The right-hand drive rod of a gait trainer needs an end that joins its tube to a turning crank pin. Taking the pin's axis as datum, the tube starts 60 mm behind it with its centre 17 mm below; it is 60 mm wide and 30 mm high with 2 mm walls, and two M6 screws come up through its floor 15 and 40 mm behind its front end. The crank lies on the left, its face 12 mm from the tube's left side. On the pin sit two 6203 bearings (17 x 40 x 12) side by side, starting 17.85 mm from the crank's face. An M8 cap screw with a 24 mm washer ends the pin and must be tightened from the right. The pin pushes with up to 400 N at 60 turns a minute; 60 a year.

This head must hold two bearings square and plug into a tube on a different level. At 60 a year I mill it from a 6061-T6 block, which keeps a moving part light and needs no casting tool.

The body is as wide as the tube, 60 mm. From the left comes a 40 mm bore, 29.85 mm deep, with a circlip groove 4 mm in, so both bearings enter from the crank side and are locked there. At least 10 mm of metal stays round the groove. Behind them a 32 mm room takes the washer and screw head, and a 14 mm hole through the right wall lets the screw and its key pass.

A spigot 55 mm long, 55.5 x 25.6 mm, enters the tube with 0.2 to 0.25 mm of play a side and has a chamfered tip. Two M6 threads from below hold it. The top slopes down to meet the tube flush.

CAD program (build123d, mm):

```python
"""Right rod head."""

import math
from build123d import *

UP = (0, 0, 1)
DOWN = (0, 0, -1)
REAR = (1, 0, 0)
RIGHT = (0, 1, 0)
HANGING = (Align.CENTER, Align.CENTER, Align.MAX)
PITCH = {3: 0.5, 4: 0.7, 5: 0.8, 6: 1.0, 8: 1.25, 10: 1.5, 12: 1.75}  # ISO metric coarse
TAP_DRILL = {3: 2.5, 4: 3.3, 5: 4.2, 6: 5.0, 8: 6.8, 10: 8.5, 12: 10.2}
DRILL_POINT = 118
LEAD_IN = 0.5


def tan(degrees):
    return math.tan(math.radians(degrees))


def at(x, y, z, way=UP, across=None):
    """A place whose z axis points along way: out of the face, for a hole or a screw."""
    return Location(Plane((x, y, z), x_dir=across or (RIGHT if abs(way[0]) > 0.9 else REAR), z_dir=way))


def deeper(places, depth):
    return [p * Pos(0, 0, -depth) for p in places]


def rounded_path(corners, shift=0.0, closed=False):
    """Lines and arcs through corners (x, y) or (x, y, radius), moved to their left by shift."""
    count, runs = len(corners), []
    spots = [Vector(c[0], c[1]) for c in corners]
    for k, spot in enumerate(spots):
        come = (spot - spots[k - 1]).normalized() if closed or k else None
        go = (spots[(k + 1) % count] - spot).normalized() if closed or k < count - 1 else come
        come = come or go
        turn = math.atan2(come.cross(go).Z, come.dot(go))
        left_in, left_out = Vector(-come.Y, come.X), Vector(-go.Y, go.X)
        half = (left_in + left_out).normalized()
        radius = corners[k][2] if len(corners[k]) > 2 else 0
        if radius:
            reach = radius * math.tan(abs(turn) / 2)
            sag = math.copysign(radius * (1 / math.cos(turn / 2) - 1), turn)
            runs.append((spot - come * reach + left_in * shift, spot + half * (sag + shift), spot + go * reach + left_out * shift))
        else:
            runs.append((spot + half * (shift / math.cos(turn / 2)),))
    edges = []
    for k, run in enumerate(runs):
        if len(run) == 3:
            edges.append(Edge.make_three_point_arc(*run))
        if (closed or k < count - 1) and (runs[(k + 1) % count][0] - run[-1]).length > 1e-6:
            edges.append(Edge.make_line(run[-1], runs[(k + 1) % count][0]))
    return edges


def upward(face):
    return face if face.normal_at().Z > 0 else -face


def outline(corners, shift=0.0):
    """The face inside a closed run of corners."""
    return upward(Face(Wire(rounded_path(corners, shift, closed=True))))


def along_x(face, x0, x1, mode=Mode.ADD):
    """Extrudes a section drawn in (y, z)."""
    extrude(Plane.YZ.offset(x0) * face, amount=x1 - x0, dir=REAR, mode=mode)


def along_y(face, y0, y1, mode=Mode.ADD):
    """Extrudes a section drawn in (x, z)."""
    extrude(Plane.XZ.offset(-y0) * face, amount=y1 - y0, dir=RIGHT, mode=mode)


def drill(places, d, depth, point=False):
    """Holes into the faces at places; point leaves the drill's cone under a blind one."""
    with Locations(*places):
        Cylinder(d / 2, depth, align=HANGING, mode=Mode.SUBTRACT)
    if point:
        with Locations(*deeper(places, depth)):
            Cone(0, d / 2, d / 2 / tan(DRILL_POINT / 2), align=HANGING, mode=Mode.SUBTRACT)


def tap(places, m, depth):
    """Blind threads, drilled three pitches deeper."""
    drill(places, TAP_DRILL[m], depth + 3 * PITCH[m], point=True)
    drill(places, m, depth)


def lead_in(places, d):
    """Chamfers the mouths of bores."""
    with Locations(*places):
        Cone(d / 2, d / 2 + LEAD_IN, LEAD_IN, align=HANGING, mode=Mode.SUBTRACT)


BEARINGS = {"608": (8, 22, 7), "6002": (15, 32, 9), "6200": (10, 30, 9), "6203": (17, 40, 12), "6205": (25, 52, 15), "6804": (20, 32, 7)}  # ISO 15
CIRCLIPS = {30: (31.4, 1.2, 1.3, 3.0), 40: (42.5, 1.75, 1.85, 3.9)}  # DIN 472: groove diameter, thickness, groove width, ring width
ROD_W = 60
ROD_H = 30
ROD_WALL = 2
ROD_Z = -17
ROD_X0 = 60
ROD_TOP, ROD_LOW = ROD_Z + ROD_H / 2, ROD_Z - ROD_H / 2
HEAD_NOSE, HEAD_TOP, HEAD_CREST = -35, 36, 16
HEAD_OUTLINE = [(HEAD_NOSE, ROD_LOW, 5), (ROD_X0, ROD_LOW), (ROD_X0, ROD_TOP), (ROD_X0 - 5, ROD_TOP, 11), (HEAD_CREST, HEAD_TOP, 26), (HEAD_NOSE, HEAD_TOP, 12)]
SPIGOT_W, SPIGOT_H, SPIGOT_R, SPIGOT_L = ROD_W - 2 * ROD_WALL - 0.5, ROD_H - 2 * ROD_WALL - 0.4, 3, 55
PIN_D, PIN_BEARING_D, PIN_BEARING_W = BEARINGS["6203"]
HEAD_LAND, HEAD_ROOM, HEAD_ROOM_DEPTH, HEAD_EYE = 4, 32, 14, 14
PIN_BEARING_IN = HEAD_LAND + CIRCLIPS[PIN_BEARING_D][2]  # from the head's inner face
HEAD_SEAT_DEPTH = PIN_BEARING_IN + 2 * PIN_BEARING_W
HEAD_SCREWS = [at(ROD_X0 + x, 0, ROD_LOW, DOWN) for x in (15, 40)]
SPIGOT_SECTION, SPIGOT_CHAMFER = [(a * SPIGOT_W / 2, ROD_Z + b * SPIGOT_H / 2, SPIGOT_R) for a, b in ((-1, -1), (1, -1), (1, 1), (-1, 1))], 1


def spigot(root, way):
    """The plug that enters a rod's tube, with a chamfer on its tip."""
    neck = root + way * (SPIGOT_L - SPIGOT_CHAMFER)
    along_x(outline(SPIGOT_SECTION), *sorted((root, neck)))
    loft([Plane.YZ.offset(neck + way * rise) * outline(SPIGOT_SECTION, rise) for rise in (0, SPIGOT_CHAMFER)], ruled=True)


def make_left_rod_head():
    inner = at(0, ROD_W / 2, 0, RIGHT)
    groove, _, groove_w, _ = CIRCLIPS[PIN_BEARING_D]
    with BuildPart() as head:
        along_y(outline(HEAD_OUTLINE), -ROD_W / 2, ROD_W / 2)
        spigot(ROD_X0, 1)
        drill([inner], PIN_BEARING_D, HEAD_SEAT_DEPTH)
        lead_in([inner], PIN_BEARING_D)
        drill(deeper([inner], HEAD_LAND), groove, groove_w)
        drill([inner], HEAD_ROOM, HEAD_SEAT_DEPTH + HEAD_ROOM_DEPTH)
        drill([inner], HEAD_EYE, ROD_W)
        tap(deeper(HEAD_SCREWS, (ROD_H - SPIGOT_H) / 2), 6, 16)
    return head.part


with BuildPart() as head:
    add(mirror(make_left_rod_head(), Plane.XZ, mode=Mode.PRIVATE))

result = head.part
```
